- Base plate of a removable bridge across the open top of a vibrating screen. The bridge ties the two side walls together, and the whole machine is lifted by it.
- Datum: the middle of the bridge, level with the tops of the wall flanges; x across the machine.
- Flanges: 3 mm sheet, from x 223 to 268 on each side. Each has two M8 threads at x 248, 34 mm apart. The bolts carry washers 16 mm across.
- An upright steel web, 6 mm thick and 472 mm long, is welded along the middle of this plate. It is 56 mm high in the middle and has the lifting eye.
- Lifting case: 1,800 N upward at the eye.
- In use: shaken at 24 Hz, splashed with water.
- 60 machines a year, one each.

Lifting bends the bridge with 900 N x 248 mm = 223 N m in the middle. A flat plate of 64 x 6 mm has only 384 mm³ against that and would see 581 N/mm². So the upright web carries the height of the section, and this plate is its lower flange and its link to the four bolts.

Only the plate's ends work alone. From the web's end to the bolts is 248 - 236 = 12 mm, and 900 x 12 / 384 = 28 N/mm², so 6 mm is enough.

It is laser cut from S235, which welds to the web, with no bends or machining. The size follows from the bolts: 15 mm from each hole's centre to the edges gives 526 x 64 mm, and the plate stays 5 mm inside the walls' outer faces. The holes are 9 mm, which lets M8 bolts find threads in two separately folded walls. The corners are rounded to 12 mm.

The model, in build123d:

```python
"""Bridge foot."""

from build123d import *

NEAR, FAR = SIDES = (-1, 1)
PLATE = 6
CLEAR = {4: 4.5, 5: 5.5, 6: 6.6, 8: 9, 10: 11, 12: 13}  # clearance holes
KNOB_X = 248
BRIDGE_LENGTH = 526
BRIDGE_WIDTH = 64
BRIDGE_CORNER = 12
BRIDGE_BOLT_PITCH = 34


def grid(pitches):
    """The four corners of a bolt pattern."""
    return [(i * pitches[0] / 2, j * pitches[1] / 2) for i in SIDES for j in SIDES]


with BuildPart() as foot:
    with BuildSketch():
        RectangleRounded(BRIDGE_LENGTH, BRIDGE_WIDTH, BRIDGE_CORNER)
    extrude(amount=PLATE)
    with Locations(grid((2 * KNOB_X, BRIDGE_BOLT_PITCH))):
        Hole(CLEAR[8] / 2)

result = foot.part
```
